- Closes the pack bay under a toy quadcopter and carries its camera.
- Datum: the hinge axis at mid-width; y rearward, z up.
- Bay: 34 mm wide inside, 36 mm outside. Its end walls are at y -2.25 and 52.75, its ceiling at z 9.1. The side walls offer a seat at z -0.5, from y 3.4 to 51.15.
- Hinge: two 1.5 mm pins through the side walls.
- Catch: a ledge on the rear wall, 7 mm wide, from y 51.05, top at z -0.6.
- Pack: ends at y 42.75, 8.5 mm thick.
- Camera case: top against z -2, 6.4 mm to its joint; 1.7 mm screws from below at (8.6, 22.35) and (-8.6, 38.95).
- Opens by finger, without tools. In a 1 m fall the camera may hit the floor, and the pack must not take the blow.
- 100,000 a year.

The fall sets the shape. For 47 mm of its length the plate is as wide as the bay's outside, so it shuts on both side walls. A blow on the camera goes there, while the pack keeps 1.1 mm of free height. The plate bends between camera and walls, and has to be drop-tested.

The plate is 1.5 mm of moulded ABS, stiff enough to carry the camera and springy enough for a latch. The latch is a U of 1.2 mm thickness and 7 mm width, standing in the free space behind the pack. Folding it gives a long spring in a short bay. Its barb hooks 0.7 mm over the ledge, and a tab 1.8 mm below the plate takes the finger.

Two 4 mm knuckles, backed by gussets, hold the pins. Side cores form their holes.

The wide part begins at y 4.2, so that the door can swing. Ahead of their seat the side walls reach down to z -2, and their corner at y 3.4 is 3.94 mm from the hinge axis. With the 0.25 mm gap that the plate has elsewhere, the wide part would begin at y 3.65, and its upper front corner would swing 3.68 mm from the axis. That is an overlap of 0.26 mm, and the door would jam, for the pins have only 0.1 mm of play in the walls. From y 4.2 the corner swings at 4.23 mm, and clears the walls by nearly 0.3 mm.

Two 3.6 mm bosses hang 6.4 mm down through the camera's top to its joint. The screws bite there, so the same pair closes the case and hangs it.

The model, in CadQuery:

```python
"""Battery door, in the aircraft's coordinates: y 0 is the aircraft's middle and z 0 the seam of its shells, so the hinge axis lies at y -23.75, z -20.5."""

import math
import cadquery as cq

WALL = 1
DRAFT = 0.75
PILOT = 1.35
BOSS = 3.6
BAY_W = 36
BAY_FRONT = -27
BAY_REAR = 30
BAY_END = -22.5
BAY_CORNER = 2
DOOR_T = 1.5
DOOR_GAP = 0.25
KNUCKLE_R = 2
KNUCKLE_X = 13.7
HINGE_PIN = 1.5
HINGE_PIN_X = 14.6
HINGE_Y, HINGE_Z = BAY_FRONT + WALL + DOOR_GAP + KNUCKLE_R, BAY_END + KNUCKLE_R
DOOR_SEAT = (HINGE_Y + 3.4, BAY_REAR - 2.6)  # from y to y the door shuts on both side walls, which take a hard landing past the cell
DOOR_WIDE_Y = HINGE_Y + 4.2  # the wide part begins here, so that its upper corner swings clear of the side walls ahead of the seat
LATCH_W, LATCH_T, LATCH_Y, LATCH_TOP, LATCH_GAP, LATCH_CATCH, LATCH_TAB = 7, 1.2, BAY_REAR - 7.7, -11.9, 1.8, 0.7, 1.8
LEDGE_Y, LEDGE_TOP = BAY_REAR - 2.7, BAY_END + 1.4
CAMERA_HALF = 6.4
CAMERA_Z = BAY_END - CAMERA_HALF
CAMERA_SCREWS = [(8.6, -1.4), (-8.6, 15.2)]


def pin(d, z0, z1, at, draft=DRAFT):
    """A round boss or hole, d across at z0, that narrows toward z1 by the draft (and widens if that is negative)."""
    r0, r1 = d / 2, d / 2 - (z1 - z0) * math.tan(math.radians(draft))
    return cq.Workplane(obj=cq.Solid.makeCone(r0, r1, z1 - z0, cq.Vector(*at, z0)))


def latch_flanks():
    """What the draft takes off the latch's sides."""
    foot, high = LEDGE_TOP + 0.5, LATCH_TOP + 1
    side = LATCH_W / 2
    flank = (
        cq.Workplane("XZ")
        .polyline([(side, foot), (side + 1, foot), (side + 1, high), (side - (high - foot) * math.tan(math.radians(DRAFT)), high)])
        .close()
        .extrude(40, both=True)
    )
    return flank.mirror("YZ", union=True)


wide, rear, top = BAY_W / 2 - WALL - DOOR_GAP, BAY_REAR - WALL - DOOR_GAP, BAY_END + DOOR_T
bend = LATCH_GAP / 2 + LATCH_T
out, catch = LATCH_Y + 2 * bend, LEDGE_TOP + 0.1

door = (
    cq.Workplane("XY", origin=(0, HINGE_Y, BAY_END))
    .box(2 * wide, rear - HINGE_Y, DOOR_T, centered=(True, False, False))
    .edges("|Z and >Y")
    .fillet(BAY_CORNER - WALL)
)
door = door.union(
    cq.Workplane("XY", origin=(0, DOOR_WIDE_Y, BAY_END))
    .box(BAY_W, DOOR_SEAT[1] - DOOR_GAP - DOOR_WIDE_Y, DOOR_T, centered=(True, False, False))
)
door = door.cut(
    cq.Workplane("XY", origin=(0, LATCH_Y + LATCH_T, BAY_END))
    .box(LATCH_W + 2, 10, DOOR_T, centered=(True, False, False))
)

# gussets behind the knuckles
gusset = (
    cq.Workplane("YZ", origin=(KNUCKLE_X, 0, 0))
    .polyline([(HINGE_Y, top), (HINGE_Y + 9, top), (HINGE_Y + 0.4, HINGE_Z + KNUCKLE_R - 0.2), (HINGE_Y, HINGE_Z)])
    .close()
    .extrude(wide - KNUCKLE_X)
)
door = door.union(gusset).union(gusset.mirror("YZ"))

knuckle = (
    cq.Workplane("YZ", origin=(KNUCKLE_X, HINGE_Y, HINGE_Z))
    .circle(KNUCKLE_R)
    .extrude(wide - KNUCKLE_X)
    .faces(">X")
    .chamfer(0.4)
)
door = door.union(knuckle).union(knuckle.mirror("YZ"))

pin_hole = (
    cq.Workplane("YZ", origin=(HINGE_PIN_X, HINGE_Y, HINGE_Z))
    .circle((HINGE_PIN - 0.02) / 2)
    .extrude(wide - HINGE_PIN_X)
)
door = door.cut(pin_hole).cut(pin_hole.mirror("YZ"))

# the U-shaped spring with its barb and finger tab
a, b, c, d = ((y, LATCH_TOP - bend) for y in (LATCH_Y + 0.08, LATCH_Y + LATCH_T + 0.08, out - LATCH_T - 0.06, out))
latch = (
    cq.Workplane("YZ")
    .polyline([a, (LATCH_Y - 0.04, top), (LATCH_Y + LATCH_T, top), b])
    .threePointArc((LATCH_Y + bend, LATCH_TOP - LATCH_T), c)
    .lineTo(out - LATCH_T + 0.06, BAY_END - LATCH_TAB)
    .lineTo(out + 0.06, BAY_END - LATCH_TAB)
    .lineTo(out + 0.1, catch)
    .lineTo(LEDGE_Y + LATCH_CATCH, catch + 0.22)
    .lineTo(LEDGE_Y + LATCH_CATCH, catch + 0.6)
    .lineTo(out + 0.05, catch + 3.4)
    .lineTo(*d)
    .threePointArc((LATCH_Y + bend, LATCH_TOP), a)
    .close()
    .extrude(LATCH_W / 2, both=True)
    .cut(latch_flanks())
)
door = door.union(latch)

for screw in CAMERA_SCREWS:
    door = door.union(pin(BOSS, CAMERA_Z, BAY_END, screw, -DRAFT))
    door = door.cut(pin(PILOT + 0.05, CAMERA_Z, BAY_END, screw, 0.5))

result = door
```
